- Fixed upper grip of a hand truck, and the piece by which it is hauled upstairs.
- Datum: the upper ends of two aluminium tubes, 12 x 22 mm, 1 mm walls, long side front to back, 174 mm apart. The grip joins them.
- Loads by hand: 600 N up along the tubes for a moment, 300 N down, 170 N backward.
- In each tube's top stands a 7.6 mm spring that pushes up against this part with 11 to 19 N and needs centring.
- A release bar slides on the tubes below; its sockets rise to 38.5 mm under the datum.
- A separate finger piece, the insert, will close the middle 104 mm of the underside, so that side may be open. Two 3.5 mm tapping screws from below, 116 mm apart, hold its 2.5 mm tabs against this part, 10.5 mm under the datum.
- The load rests against the front; the user sees the back.
- Outdoor use, 50,000 a year.

A hand puts the 600 N on the middle 104 mm of the 174 mm span, which bends the bar with 600 × (174 / 4 - 104 / 8) = 18 Nm. That calls for glass-filled PP and deep ribs.

The bar is a shell, 26 mm front to back, with 2.5 mm walls, open below so that it moulds without a core through its length. Open shells are weak in bending, so two ribs, 2.2 mm thick and 17 mm deep, run from socket to socket under the roof. I estimate 20 to 45 MPa, depending on how firmly the tubes hold the ends; this needs a pull test.

The sockets, 27 x 30 mm outside, reach 36.5 mm down the tubes, 2 mm short of the raised release bar. Ribs inside hold the tube without thick walls. The tube's end meets the roof, which takes the push, and a small peg there centres the spring.

One 5 mm blind rivet a side, 22 mm below the tube's end, takes the pull. Both go in from the front, out of sight, and one slide in the mould forms their seats.

The part in CadQuery (millimetres):

```python
"""Top grip. z = 0 is its underside, 36.5 mm below the tubes' upper ends; +y points to the front."""

import math

import cadquery as cq

WALL = 2.5
DRAFT = 1
SIDES = (-1, 1)
UPRIGHT_X = 87
INNER = (12, 22, 360)
TUBE_R = 3
FIT = 0.2
FIX_DOWN = 22
FIX_PAD = 4.5
FIX_HOLE = 5.2
RIVET_HEAD = 9.5
TOP_SOCKET = (27, 30, 39, 9)
GRIP_T, SEAM_H, INSERT_X = 26, 26, 52
BEAD_W, BEAD_Z, CUFF_H, RAISED = 2.4, 32, 4, 0.6  # the top grip's beads beside the insert, and the cuffs on its sockets
ARCH = [(73.2, -2), (72, 16.5), (INSERT_X + 0.5, 16.5), (INSERT_X + 0.2, SEAM_H)]
ARCH_R = 7
TAB_X, BEAM_Y, BEAM_T, BEAM_H = 58, 5.5, 2.2, 18.5


def drafted(size_x, size_y, z0, z1, angle=DRAFT, corner=0, edge=0):
    """A centred rectangle extruded from z0 to z1: true size at z = 0, narrowing upward, its top edge rounded."""
    wide, narrow = (z0, z1) if angle > 0 else (z1, z0)
    grow = -wide * math.tan(math.radians(angle))
    face = cq.Sketch().rect(size_x + 2 * grow, size_y + 2 * grow)
    if corner:
        face = face.vertices().fillet(corner + grow)
    body = (
        cq.Workplane("XY", origin=(0, 0, wide))
        .placeSketch(face)
        .extrude(narrow - wide, taper=abs(angle))
    )
    if edge:
        body = body.faces(">Z").edges().fillet(edge)
    return body


def grip_beams():
    """Two deep ribs carry the pull on the stairs from socket to socket, inside the insert"""
    beam = drafted(2 * UPRIGHT_X - TOP_SOCKET[0] + 2, BEAM_T, 0, TOP_SOCKET[2] - BEAM_H - 3, -0.5)
    return [beam.translate((0, s * BEAM_Y, BEAM_H)) for s in SIDES]


width, depth, height, radius = TOP_SOCKET

# ribs hold the tube
socket = drafted(width - 2 * WALL, INNER[1] + FIT, -height, 0, 0.5, corner=5)
rib = drafted(width, WALL, -height, 0, -0.5)
for s in SIDES:
    socket = socket.cut(rib.translate((0, s * BEAM_Y, 0)))
socket = socket.union(drafted(INNER[0] + FIT, INNER[1] - 2 * TUBE_R, -height, 0, 0.5))

grip = drafted(2 * UPRIGHT_X, GRIP_T, 0, height - 1, edge=6)
bead = drafted(BEAD_W + 1, GRIP_T + 2 * RAISED, 0, BEAD_Z, corner=1.6, edge=0.8)
for s in SIDES:
    grip = grip.union(bead.translate((s * (INSERT_X + BEAD_W), 0, 0)))
grip = grip.cut(drafted(2 * UPRIGHT_X - width - 2, GRIP_T - 2 * WALL, -1, height - 1 - WALL, edge=3.5))

outer = drafted(width, depth, 0, height, corner=radius, edge=3)
cuff = drafted(width + RAISED, depth + RAISED, 0, CUFF_H, corner=radius)
fix_y, fix_z = INNER[1] / 2 + FIX_PAD, height - WALL - FIX_DOWN
pad = (
    cq.Workplane("ZX", origin=(0, fix_y - 3, fix_z))
    .circle((RIVET_HEAD + 1.5) / 2 + 3 * math.tan(math.radians(5)))
    .extrude(3, taper=5)
)
fix_hole = cq.Workplane("ZX", origin=(0, fix_y, fix_z)).circle(FIX_HOLE / 2).extrude(-(FIX_PAD + 1))
# centres the return spring
spring = cq.Workplane("XY", origin=(0, 0, height - WALL)).circle(4.5 / 2).extrude(-4, taper=5)
for s in SIDES:
    place = (s * UPRIGHT_X, 0, 0)
    grip = (
        grip.union(outer.translate(place))
        .union(cuff.translate(place))
        .union(pad.translate(place))
        .cut(fix_hole.translate(place))
        .cut(socket.translate((s * UPRIGHT_X, 0, height - WALL)))
        .union(spring.translate(place))
    )

arch = (
    cq.Workplane("XZ", origin=(0, depth, 0))
    .polyline(ARCH + [(-u, v) for u, v in reversed(ARCH)])
    .close()
    .extrude(2 * depth)
    .edges("|Y")
    .edges(">>X[-2] or <<X[-2]")
    .fillet(ARCH_R)
)
grip = grip.cut(arch)

for beam in grip_beams():
    grip = grip.union(beam)

# bosses for the insert
boss = drafted(7.5, 2 * BEAM_Y, 0, height - SEAM_H - 3, -DRAFT)
boss_hole = cq.Workplane("XY").circle(2.8 / 2).extrude(height - SEAM_H - 3.5)
for s in SIDES:
    place = (s * TAB_X, 0, SEAM_H)
    grip = grip.union(boss.translate(place)).cut(boss_hole.translate(place))

result = grip
```
